To calibrate itself, a balance lowers two 50 g weights onto its pan carrier and picks them up again. This hinged part does the lowering. The datum is its hinge: a 4 mm pin, lying crosswise. Widths are from the centre plane.
- Weights lie crosswise, 34 and 53 mm behind the pin. Parked, their axes are 9 mm above it. Journals, 6 mm across, run from 16.8 to 25.8 mm out on each side.
- The carrier's arms take the journals at 17 to 19 mm out, 2.5 mm lower. They reach down to 4 mm below the pin.
- Frame cheeks: inner faces 26.5 mm out, with a 0.8 mm washer on each. Upright slots in them, 5.2 mm wide, guide the weights' 4 mm ends, so that the weights can't roll away.
- Drive from below: an eccentric, 14 mm across with 1.5 mm throw, turning 26 mm behind the pin and 16.5 mm below it. It bears about 17.5 mm left of centre.
- The weights must land one after the other, and the lifter must end at least 1 mm clear of both.
- 3,000 a year.

One hinged tray answers both demands. As it tilts, the far weight drops faster and lands first, so the balance reads 0, 50 and 100 g from a single drive.

The eccentric's 3 mm stroke at 26 mm tilts it about 6.4 degrees. That lowers the edge by 3.7 mm under the near weight and 5.9 mm under the far one. Less the 2.5 mm to landing, it ends 1.2 and 3.4 mm clear.

It is a channel of 1.5 mm aluminium, laser-cut and bent. Its walls stand 23.6 to 25.1 mm out, between carrier arms and washers, and the journals lie on their flat tops, 6 mm above the pin. The floor's underside is 8 mm below the pin. It passes under the carrier's arms, meets the eccentric, and ties the walls together although the push is off centre.

The 4.1 mm pin holes are drilled after bending, so they line up.

CAD program (build123d, mm):

```python
"""Lifter. The weight farther from the pin lands first: 0, 50 and 100 g.

Drawn in the balance's coordinates: the hinge pin lies along x at y = -102, z = 46, with the weights behind it, toward +y.
"""

from math import radians, tan
from build123d import *

CUT = Mode.SUBTRACT
SHEET = 1.5
FRAME_X = 26.5
WEIGHT_Z = 55
JOURNAL = 6
PIN = (-102, 46)
PIN_D = 4
LIFTER_Z = 38


def posts(points, d, z0, z1, draft=0, mode=Mode.ADD, on=Plane.XY):
    """Bosses or holes, d across at z0, that widen by their draft toward z1."""
    h = abs(z1 - z0)
    with Locations(*[on.location * Pos(*p, (z0 + z1) / 2) * Rot(180 * (z1 < z0), 0, 0) for p in points]):
        if draft:
            Cone(d / 2, d / 2 + h * tan(radians(draft)), h, mode=mode)
        else:
            Cylinder(d / 2, h, mode=mode)


def holes(points, d, z0, z1, draft=0, on=Plane.XY):
    posts(points, d, z0, z1, draft, CUT, on)


def both(points):
    return points + [(-x, y) for x, y in reversed(points)]


def folded(middle, t, on, start, end, r=None):
    """Sheet t thick along a middle line, bent to an inside radius of r, or else t."""
    with BuildPart() as sheet:
        with BuildSketch(on.offset(start)):
            with BuildLine() as line:
                FilletPolyline(*middle, radius=(r or t) + t / 2)
            trace(line.edges(), line_width=t)
        extrude(amount=end - start, dir=on.z_dir)
    return sheet.part


def lifter_blank():
    x = FRAME_X - 1.4 - SHEET / 2
    return folded(both([(x, WEIGHT_Z - JOURNAL / 2), (x, LIFTER_Z + SHEET / 2)]), SHEET, Plane.XZ, 44, 107)


with BuildPart() as lifter:
    add(lifter_blank())
    holes([PIN], PIN_D + 0.1, -45, 45, on=Plane.YZ)

result = lifter.part
```
